This plate is the hull-side half of a track frame; 200 a year. Datum: drive shaft axis, forward and up positive.

- Sprocket bearing: four M12 on a 101.5 square at the datum, to float at least 1 mm. Its pull is 16 kN forward.
- Behind it, eight M10 gearbox bolts on a 130 circle, the first at 22.5 degrees, tightened through this plate by a 22 mm socket.
- Roller axles, M12 end bolts: (255, -102), (495, -106), (735, -106), (975, -106), (1215, -102), (615, 67).
- Idler axle at (1356, 25) on a 29.4 mm bush, sliding 55 back and 30 forward. Idler radius 115.
- Cross beams, 60 wide, tops at -30, centred at 375, 615 and 1095.
- Spanner access from above to a nut at (795, 25).
- The track band passes at -165 and 114.
- Braces to the hull take sideways bending at the bearing.

Stones and mud.

All these points lie in one plane, so one laser-cut plate holds them in line without machining. It is 5 mm S355.

The weakest free length is the neck ahead of the bearing, 70 high. 16 kN on 350 mm² is 46 MPa. The shaft sits 10 mm above the neck's middle, which adds 39, so 85 in the plate's own plane.

Round the shaft is a 156 mm square pad with a 60 mm opening. The bearing's holes are 15 mm, so the shaft can place it. Eight 24 mm holes let the socket through.

Tongues reach 28 mm past each roller axle, and between them the lower edge stays high, so mud falls out. Notches seat the plate on the beams. They are 62 wide: a 60 tube may come 0.6 over, and would jam in a notch of 60. The welds close the gap. The top edge dips to 10 above the datum beside the nut. The front horn holds a 30 mm slot whose ends stop the slide, and it ends 6 mm inside the idler's rim when that is drawn right back.

CAD program (CadQuery, mm):

```python
"""Inner side plate, drawn in the carrier's own measures: x forward, y up from the floor.

The brief's datum, the drive shaft's axis, lies at (-715, 205)."""

import math
import cadquery as cq

ENDS = (-1, 1)
CLEAR = {3: 3.4, 4: 4.5, 5: 5.5, 6: 6.6, 8: 9, 10: 11, 12: 13.5}  # clearance holes by screw size
FLOOR_TOP = 135
BEAM_W, BEAM_H, BEAM_WALL, BEAM_Y = 60, 40, 3, (-340, -100, 380)  # cross beams, 67 above the guide teeth
BEAM_TOP = FLOOR_TOP + BEAM_H
NOTCH_W = BEAM_W + 2  # a 60 tube may come 0.6 over; the welds close the gap
LINK_PITCH = 72
BAND_IN = 12
LUG_TOP = 28
DRIVE_Y, DRIVE_Z = -715, 205
TEETH = 11
PITCH_R = round(TEETH * LINK_PITCH / (2 * math.pi))
ROLLER_R = 60
ROLLER_COUNT, ROLLER_PITCH, ROLLER_MID = 5, 240, 20
ROLLER_Y = [ROLLER_MID + ROLLER_PITCH * (k - ROLLER_COUNT // 2) for k in range(ROLLER_COUNT)]
ROLLER_SINK = 1  # into the rubber
ROLLER_CORD_R = ROLLER_R - ROLLER_SINK + BAND_IN
ROLLER_Z = LUG_TOP + ROLLER_CORD_R
ROLLER_RISE = 4  # of the first and the last roller: on hard ground it turns on the middle three
BOTTOM_ROLLERS = [(y, ROLLER_Z + ROLLER_RISE * (y in (ROLLER_Y[0], ROLLER_Y[-1]))) for y in ROLLER_Y]
TOP_ROLLER_Y = -100
IDLER_Y, IDLER_Z, IDLER_R = 641, 230, 115
SIDE_T = 5
SIDE_REAR = -560
SIDE_LOW = 160
SIDE_TOP = 230
SIDE_HIGH = 285
HANGER_TOP, HANGER_TIP, HANGER_DROP = 110, 52, 28  # the side plates reach down to each roller
SPANNER_Y, SPANNER_Z = (10, 125), 215  # the side plates are low beside the tension nuts
BEARING_PAD, SHAFT_WAY, SOCKET_WAY = 156, 60, 24
IDLER_COVER_REAR = 330
TENSION = (-55, 30)
SLOT_W = 30
BUSH_D = 29.4
IDLER_BACK = IDLER_Y + TENSION[0]
HORN_TIP = IDLER_BACK + IDLER_R - 6
CASE_PCD = 130
CASE_SCREWS = 8
UNIT_BOLTS = 101.5
UNIT_FLOAT = 15  # its holes in the side plate: the shaft places the unit, 1.5 each way here and 1 more in the unit's own 14 mm holes, before its bolts are tightened
TRACK_WHEELS = [(DRIVE_Y, DRIVE_Z, PITCH_R), *[(y, z, ROLLER_CORD_R) for y, z in BOTTOM_ROLLERS if y != ROLLER_MID], (IDLER_Y, IDLER_Z, IDLER_R + BAND_IN)]


def polar(r, degrees, about=(0, 0)):
    return about[0] + r * math.cos(math.radians(degrees)), about[1] + r * math.sin(math.radians(degrees))


def track_wraps():
    """For each corner wheel: centre, cord radius, the angle where the track runs on, the angle of wrap, and the straight after it."""
    leave, straights = [], []
    for (y0, z0, r0), (y1, z1, r1) in zip(TRACK_WHEELS, TRACK_WHEELS[1:] + TRACK_WHEELS[:1]):
        span = math.hypot(y1 - y0, z1 - z0)
        leave.append(math.degrees(math.atan2(z1 - z0, y1 - y0) - math.acos((r0 - r1) / span)))
        straights.append(math.sqrt(span ** 2 - (r0 - r1) ** 2))
    return [((y, z), r, leave[k - 1], (leave[k] - leave[k - 1]) % 360, straights[k]) for k, (y, z, r) in enumerate(TRACK_WHEELS)]


WRAPS = track_wraps()
TOP_RUN = WRAPS[0][2]  # the outward direction of the return run; a sprocket tooth stands there
TOP_ROLLER_Z = DRIVE_Z + (PITCH_R - ROLLER_CORD_R - (TOP_ROLLER_Y - DRIVE_Y) * polar(1, TOP_RUN)[0]) / polar(1, TOP_RUN)[1]
ROLLERS = [*BOTTOM_ROLLERS, (TOP_ROLLER_Y, TOP_ROLLER_Z)]


def outline(corners):
    """A polygon of (u, v) or (u, v, radius) corners."""
    face = cq.Face.makeFromWires(cq.Wire.makePolygon([cq.Vector(*c[:2]) for c in corners], close=True))
    for u, v, radius in (c for c in corners if len(c) == 3):
        corner = min(face.Vertices(), key=lambda p: math.dist(p.toTuple(), (u, v, 0)))
        face = face.fillet2D(radius, [corner])
    return face.outerWire()


CASE_HOLES = [polar(CASE_PCD / 2, 360 * (k + 0.5) / CASE_SCREWS) for k in range(CASE_SCREWS)]


def beam_notch(y, edge):
    """The corners of a notch that seats a plate, whose lower edge lies at this height, on a cross beam."""
    return [(y - NOTCH_W / 2, edge), (y - NOTCH_W / 2, BEAM_TOP, BEAM_WALL), (y + NOTCH_W / 2, BEAM_TOP, BEAM_WALL), (y + NOTCH_W / 2, edge)]


def hanger(y, z, edge, way):
    """The corners of a tongue that reaches from a plate's edge past a roller's axle, down (way -1) or up (1)."""
    tip = z + way * HANGER_DROP
    return [(y + way * HANGER_TOP / 2, edge, 12), (y + way * HANGER_TIP / 2, tip, 26), (y - way * HANGER_TIP / 2, tip, 26), (y - way * HANGER_TOP / 2, edge, 12)]


def side_plate_sketch(tail):
    """Drawn in the y and z of the carrier: a hanger for each roller, a notch for each cross beam, and the horn with the idler's slot."""
    under = sorted([*[hanger(y, z, SIDE_LOW, -1) for y, z in BOTTOM_ROLLERS], *[beam_notch(y, SIDE_LOW) for y in BEAM_Y]])
    horn = [(HORN_TIP - 24, SIDE_LOW, 15), (HORN_TIP, IDLER_Z - 20, 60), (HORN_TIP, IDLER_Z + 20, 60), (HORN_TIP - 15, SIDE_HIGH, 10)]
    edge = outline([*[corner for corners in under for corner in corners], *horn, (IDLER_COVER_REAR - 10, SIDE_HIGH, 40),
                    (SPANNER_Y[1], SPANNER_Z, 40), (SPANNER_Y[0], SPANNER_Z, 20), (SPANNER_Y[0] - 30, SIDE_TOP, 20),
                    *hanger(*ROLLERS[-1], SIDE_TOP, 1), *tail])
    return (
        cq.Workplane("XY")
        .add(edge)
        .toPending()
        .pushPoints(ROLLERS)
        .circle(CLEAR[12] / 2)
        .pushPoints([(IDLER_Y + sum(TENSION) / 2, IDLER_Z)])
        .slot2D(TENSION[1] - TENSION[0] + BUSH_D, SLOT_W)  # its ends stop the slide
    )


UNIT_HOLES = [(u * UNIT_BOLTS / 2, v * UNIT_BOLTS / 2) for u in ENDS for v in ENDS]

half = BEARING_PAD / 2
tail = [(SIDE_REAR, SIDE_TOP, 40), (DRIVE_Y + half, DRIVE_Z + half, 40), (DRIVE_Y - half, DRIVE_Z + half, 25),
        (DRIVE_Y - half, DRIVE_Z - half, 25), (DRIVE_Y + half, DRIVE_Z - half, 40), (SIDE_REAR, SIDE_LOW, 40)]
plate = (
    side_plate_sketch(tail)
    .extrude(SIDE_T)
    .center(DRIVE_Y, DRIVE_Z)
    .circle(SHAFT_WAY / 2)
    .pushPoints(UNIT_HOLES)
    .circle(UNIT_FLOAT / 2)
    .pushPoints(CASE_HOLES)
    .circle(SOCKET_WAY / 2)  # a straight driver reaches the reducer's bolts through these
    .cutThruAll()
)

result = plate
```
